The rod of this hydraulic cylinder joins the piston to a forged eye. Work from the shoulder that the piston's front face bears on.

Behind the shoulder:
- piston, 32 mm long, bore 17.1 mm, with a 17 mm O-ring in that bore at 8 mm;
- M16 × 1.5 lock nut, 18 mm high, tightened to 140 N m;
- the cylinder's end wall at 53 mm, which the rod, not the nut, must strike at 31.5 kN.

Ahead of it:
- iron guide, bore 25.5 mm, with seals for a 25.4 mm rod, fitted over the piston end;
- the eye's steel neck at 184 mm, bevelled at 35 degrees to an 8 mm tip; this joint is permanent.

The rod pushes 42 kN and pulls 31.5 kN, with the pins 413.5 mm apart when fully out. Oil can pull the piston off the shoulder with 37 kN, or 56 kN on test. It works in mud and rain. Yearly need: 1,500.

I start from C45 bar that is bought quenched and tempered, ground, hard chromed and polished, and turn only its ends. At 25.4 mm Euler's π²EI/L² gives 243 kN, but that is 480 MPa, above the bar's yield of 430 MPa. Johnson's formula for such a stocky rod gives 430 × (1 − 430 / (4 × 480)) = 334 MPa, so the rod buckles at 169 kN, 4.0 times the push.

The piston's seat is 17 mm in diameter. The M16 thread behind it is smaller, so the piston's O-ring passes over it untouched. Between them a 14 mm relief gives the thread a clean end. The nut's preload is 140 / (0.2 × 0.016) = 44 kN, more than the 37 kN of oil. On test the oil's 56 kN puts 364 MPa in the relief's 154 mm². Normalised C45 yields at about 305 MPa, so a stem turned from it would stretch for good. I therefore order the chromed bar quenched and tempered, with a yield of at least 430 MPa, which is 1.18 times the test stress.

The stem is 53 mm long and stands 3 mm beyond the nut, so it reaches the wall first. A slim taper at the shoulder, 0.5 mm deep over 2 mm, leads the rod into the seals.

The outer end is bevelled at 35 degrees to an 8 mm tip, which leaves a 70 degree weld groove. C45 hardens when welded, so the joint is preheated.

The model, in CadQuery:

```python
"""Rod."""

import cadquery as cq
from math import radians, tan

BEVEL = tan(radians(35))  # each flank of a weld groove
RELIEF_L = 3  # behind the thread
ROD_D, ROD_L = 25.4, 184  # chromed C45 bar, quenched and tempered, yield at least 430 MPa
STEM_D, STEM_L = 17, 53  # the piston's seat
STEM_THREAD_D = 16
STEM_THREAD_L = 23
STEM_RELIEF_D, STEM_LEAD_L = 14, 4.5
LEAD_L, LEAD = 2, 0.5  # lead-in for seals
TIP_D = 8  # rod and eye are bevelled down to this, and butt on it in the welding fixture
ROD_BEVEL_L = (ROD_D - TIP_D) / 2 * BEVEL

r, thread, root = ROD_D / 2, STEM_THREAD_D / 2, (STEM_THREAD_D - STEM_RELIEF_D) / 2
relief = STEM_THREAD_L - STEM_L

# thread, relief, piston seat, shoulder, lead-in, shank, weld bevel
rod = (
    cq.Workplane("XZ")
    .polyline([
        (0, -STEM_L),
        (thread - root, -STEM_L),
        (thread, root - STEM_L),
        (thread, relief - root),
        (thread - root, relief),
        (thread - root, relief + RELIEF_L),
        (STEM_D / 2, relief + RELIEF_L + STEM_LEAD_L),
        (STEM_D / 2, 0),
        (r - LEAD, 0),
        (r, LEAD_L),
        (r, ROD_L - ROD_BEVEL_L),
        (TIP_D / 2, ROD_L),
        (0, ROD_L),
    ])
    .close()
    .revolve(360, (0, 0, 0), (0, 1, 0))
)

result = rod
```
